- Datum: the slewing axis of a robot arm, x forward.
- Below: two bed beams, 70 mm wide, run crosswise at x = ±150 mm. The plate is welded to them.
- Above: the slew housing, flange 370 mm. Ten M10 screws, which reach 10 mm into this part, sit on a 340 mm circle, at 30° steps from x but for 30° and 150°; two 8 mm pins at 75° and 255°.
- A rack cover reaches back to x = -410 mm, between y = 53 and 122 mm. Four M5 screws hold it at x = -390 and -210, y = 58.5 and 116.5 mm. Water must drain from it.
- A 30 mm shaft end passes through the middle. Its encoder hangs below on two M4 screws at y = ±23 mm.
- The arm tilts the housing with 4.4 kN m and shoves it sideways with 41 kN.
- The seat for housing and cover must be flat once the bed is welded. Two a year, in salt spray.

Welding will pull any plate out of flat, so I plan for a cut afterwards. The blank is laser-cut from 15 mm S355 and faced to 12 mm once it is on the beams. Only the four corners, 50 mm square, keep their full thickness. They lie outside the 370 mm flange and have M8 threads for clamping, drilled 6.8 mm and tapped through the 15 mm blank before welding. Plain holes would fail here: they sit at x = ±175 mm, over beams that span 115 to 185 mm, so no bolt would pass through once the plate is welded on. With threads, the clamps are screwed down from above, by screws that reach in less than 15 mm and so stay clear of the beams. After facing, the threads are filled with sealant, because the beams close them below and salt water would stand in them.

A 400 mm square covers both beams and the housing. A tongue, 69 mm wide, runs back to -410 mm under the rack cover, so the whole square need not grow. A 16 mm hole near its end drains the cover.

The tilting moment pulls hardest with the arm along x, because the screws at 30° and 150° are missing. The squared cosines of the other ten angles add up to 4.5, so the most loaded M10 screw takes 4.4 kN m / (4.5 × 0.17 m) = 5.8 kN. Twelve millimetres take the screws' full 10 mm, more than six turns of thread, so no nuts are needed where the beams block access. The two pins help the screws' friction against the side load. The shaft end has 1 mm of clearance all round.

The model, in FreeCAD:

```python
"""Slew plate."""

import FreeCAD as App
import Part
from FreeCAD import Vector
from math import cos, radians, sin

SHEAR_PIN = 8  # spring pins carry the shear of screwed joints


def circle_of(radius, angles):
    return [(radius * cos(radians(a)), radius * sin(radians(a))) for a in angles]


def corners(x, y):
    return [(x, y), (-x, y), (-x, -y), (x, -y)]


SLEW_PLATE, SLEW_PLATE_T, SLEW_PLATE_STOCK, SLEW_PLATE_LAND = 400, 12, 15, 50  # faced after welding, but for the corners that clamp it
SLEW_PLATE_CLAMPS = corners(*2 * [(SLEW_PLATE - SLEW_PLATE_LAND) / 2])
HOUSING_SCREWS, HOUSING_PINS = circle_of(170, [a for a in range(0, 360, 30) if a not in (30, 150)]), circle_of(170, (75, 255))
MODULE = 5
TEETH = 28
PINION_R = MODULE * TEETH / 2
PINION_STUB_D = 30
RACK_BACK = 109.75
COVER_END = -410
COVER_SIDES = (53, 122)
COVER_WALL = 11
COVER_SCREWS = [(x, y) for x in (COVER_END + 20, -210) for y in (COVER_SIDES[0] + COVER_WALL / 2, COVER_SIDES[1] - COVER_WALL / 2)]
ENCODER_PITCH = 46


def outline(*points):
    """The face inside a closed run of sharp corners (x, y)."""
    points = [Vector(x, y, 0) for x, y in points]
    return Part.Face(Part.makePolygon(points + points[:1]))


def rod_of(d, z0, z1, at=((0, 0),)):
    """Round stock along z."""
    return [Part.makeCylinder(d / 2, z1 - z0, Vector(x, y, z0)) for x, y in at]


def block(xs, ys, zs):
    return Part.makeBox(xs[1] - xs[0], ys[1] - ys[0], zs[1] - zs[0], Vector(xs[0], ys[0], zs[0]))


def pierce(plate, points, d):
    """Holes right through a plate."""
    return plate.cut(rod_of(d, -200, 200, points))


def encoder_screws(x=0, y=0):
    return [(x, y - ENCODER_PITCH / 2), (x, y + ENCODER_PITCH / 2)]


RACK_BAR_W = RACK_BACK - PINION_R + MODULE
RACK_Y = RACK_BACK - RACK_BAR_W / 2

half, land, (near, far) = SLEW_PLATE / 2, SLEW_PLATE / 2 - SLEW_PLATE_LAND, COVER_SIDES
piece = outline((-half, -half), (half, -half), (half, half), (-half, half), (-half, far), (COVER_END, far), (COVER_END, near), (-half, near)).extrude(Vector(0, 0, SLEW_PLATE_STOCK))
upright = [e for e in piece.Edges if abs(e.CenterOfMass.z - SLEW_PLATE_STOCK / 2) < 0.001]
piece = piece.makeFillet(30, [e for e in upright if abs(e.CenterOfMass.y) > land])
piece = piece.cut(block((COVER_END, half), (-land, land), (SLEW_PLATE_T, SLEW_PLATE_STOCK)))
piece = piece.cut(block((-land, land), (-half, half), (SLEW_PLATE_T, SLEW_PLATE_STOCK)))
piece = piece.removeSplitter()
piece = pierce(piece, [(0, 0)], PINION_STUB_D + 2)
piece = pierce(piece, SLEW_PLATE_CLAMPS, 8)  # M8 threads, tapped before welding, as the beams close them below
piece = pierce(piece, HOUSING_SCREWS, 10)
piece = pierce(piece, HOUSING_PINS, SHEAR_PIN)
piece = pierce(piece, encoder_screws(), 4)
piece = pierce(piece, COVER_SCREWS, 5)
piece = pierce(piece, [(COVER_END + 20, RACK_Y)], 16)  # drain

result = piece.removeSplitter()
Part.show(result)
```
